Eight uprights join the two shelves of a counter rack and carry its clips. All should be the same part: 160,000 a year. Heights are from the lower shelf's seat.

- Seats: downward-facing, at heights 0 and 392. Each takes one M4 screw, 22 mm inward of the upright's axis.
- Shelf edges come to within 7 mm of that axis.
- Below the lower seat 9.4 mm is free, but only 3.4 mm from 27 mm inward.
- Five clip hangers, at heights 375, 310, 245, 180 and 115. Each has two 1.2 mm wire ends, side by side and 2.5 mm over both, which pass through the upright, square to the arms, and must swing.
- Load: 6.9 N down the upright from the shelf; 12.3 N of goods and a 30 N tug act 10.5 mm outside it.
- In view, and handled to turn the rack.

One length of 6 mm mild steel wire can be upright, bracket and clip rail at once. Both ends bend inward on a 6 mm centre-line radius and are pressed flat, flush with the seat side. The flats are 2.4 mm thick and 11.8 mm wide, with a 4.8 mm screw hole. They fit the 3.4 mm that is free at the tip, and the elbow uses 6 of the 9.4 mm.

The weakest section is across the screw hole, with a modulus of 6.7 mm³. If the lower end took everything, it would see 42.3 × 32.5 + 6.9 × 22 = 1530 N mm, or 228 MPa. S235 yields at 235.

The cross holes are 2.8 mm, which lets two wire ends through with room to swing and leaves 1.6 mm of steel on each side. They are drilled in a jig after bending, so their heights refer to the seats. Powder coating finishes the rod.

The part in CadQuery (millimetres):

```python
"""Strip rod. Its tabs bear upward on z = 0 and z = SPAN."""

import math

import cadquery as cq

SPAN = 392  # from one board's underside to the other's
FLAT_T, FLAT_W, TAPER = 0.4, 1.96, 1.2  # thickness, width and run-out, in wire diameters
ELBOW = 1
REACH, TAB_END, SCREW_HOLE = 22, 7, 4.8  # upright to screw, screw to tip, coarse clearance for M4
ROD_D = 6
CROSS_HOLE = 2.8  # takes a hanger's two ends side by side
CLIPS, CLIP_PITCH, CLIP_DROP = 5, 65, 17
CLIP_Z = [SPAN - CLIP_DROP - i * CLIP_PITCH for i in range(CLIPS)]


def make_tab(d):
    """The pressed end of a wire beyond its elbow: it points to -x and hangs under z = 0."""
    taper = (
        cq.Workplane("YZ", origin=(-ELBOW * d, 0, -d / 2))
        .circle(d / 2)
        .workplane(offset=-TAPER * d)
        .center(0, (1 - FLAT_T) * d / 2)
        .rect(FLAT_W * d, FLAT_T * d)
        .loft()
    )
    flat = (
        cq.Workplane("YZ", origin=(-(ELBOW + TAPER) * d, 0, -FLAT_T * d / 2))
        .rect(FLAT_W * d, FLAT_T * d)
        .extrude((ELBOW + TAPER) * d - REACH - TAB_END)
    )
    screw_hole = (
        cq.Workplane("XY").center(-REACH, 0).circle(SCREW_HOLE / 2).extrude(d, both=True)
    )
    return taper.union(flat).cut(screw_hole)


r, low, high = ELBOW * ROD_D, -ROD_D / 2, SPAN - ROD_D / 2
c = r * math.sqrt(0.5)
path = (
    cq.Workplane("XZ")
    .moveTo(-r, low)
    .threePointArc((-r + c, low + r - c), (0, low + r))
    .lineTo(0, high - r)
    .threePointArc((-r + c, high - r + c), (-r, high))
    .wire()
)
rod = cq.Workplane("YZ", origin=(-r, 0, low)).circle(ROD_D / 2).sweep(path)

tab = make_tab(ROD_D)
rod = rod.union(tab).union(tab.translate((0, 0, SPAN)))

cross_holes = (
    cq.Workplane("XZ")
    .pushPoints([(0, z) for z in CLIP_Z])
    .circle(CROSS_HOLE / 2)
    .extrude(ROD_D, both=True)
)

result = rod.cut(cross_holes)
```
